On the spindle of a small rotary axis, a locknut clamps a belt pulley toward the rear bearing. Something must carry that force across the gap between them.

- Spindle: 29.99 mm at the bearing, 29.97 mm beyond it.
- Gap from the bearing's inner ring to the pulley's hub: 14.5 mm.
- The inner ring is 38 mm outside. Seals and outer ring stand still and must not be touched.
- The aluminium pulley hub is 43 mm across.
- A fixed plate with a 50 mm opening surrounds the gap.
- Clamping force about 6.7 kN, from 40 N m on an M30 nut.
- The pulley must run square to the spindle.
- 1,000 a year, in dry workshop air.

A plain ring does this, turned from free-cutting steel and oiled. The bore is 30.1 mm, so it slides on by hand. The outside is 35 mm, which stays within the 38 mm inner ring and so clear of the seal.

That leaves a section of 250 mm², and 6.7 kN puts 27 MPa on it. Within the 0.3 mm chamfers and the 0.5 mm one of the hub's bore, the end faces see about 40 MPa, which the aluminium hub also bears.

Length and squareness matter most, because a tilted face would make the pulley wobble. Both faces are therefore turned square to the bore.

CAD program (OpenSCAD, mm):

```openscad
// Spacer.

$fn = 96;

EDGE = 0.5;  // usual chamfer and lead-in
BLOCK_L = 82;
BEARING_W = 13;
BEARING_PROUD = 2;
REAR_BEARING_X = BLOCK_L + BEARING_PROUD - BEARING_W;
TRACK_X = 99.5;
PULLEY_HUB_PROUD = 1;
SPACER_D = 35;
SPACER_BORE = 30.1;
SPACER_EDGE = 0.3;
SPACER_L = TRACK_X - PULLEY_HUB_PROUD - REAR_BEARING_X - BEARING_W;

// The section of a ring with its four edges broken.
module ring_section(bore, outside, z0, z1, edge = EDGE) {
    a = bore / 2;
    b = outside / 2;
    polygon([
        [a + edge, z0], [b - edge, z0],
        [b, z0 + edge], [b, z1 - edge],
        [b - edge, z1], [a + edge, z1],
        [a, z1 - edge], [a, z0 + edge]
    ]);
}

rotate_extrude()
    ring_section(SPACER_BORE, SPACER_D, 0, SPACER_L, SPACER_EDGE);
```
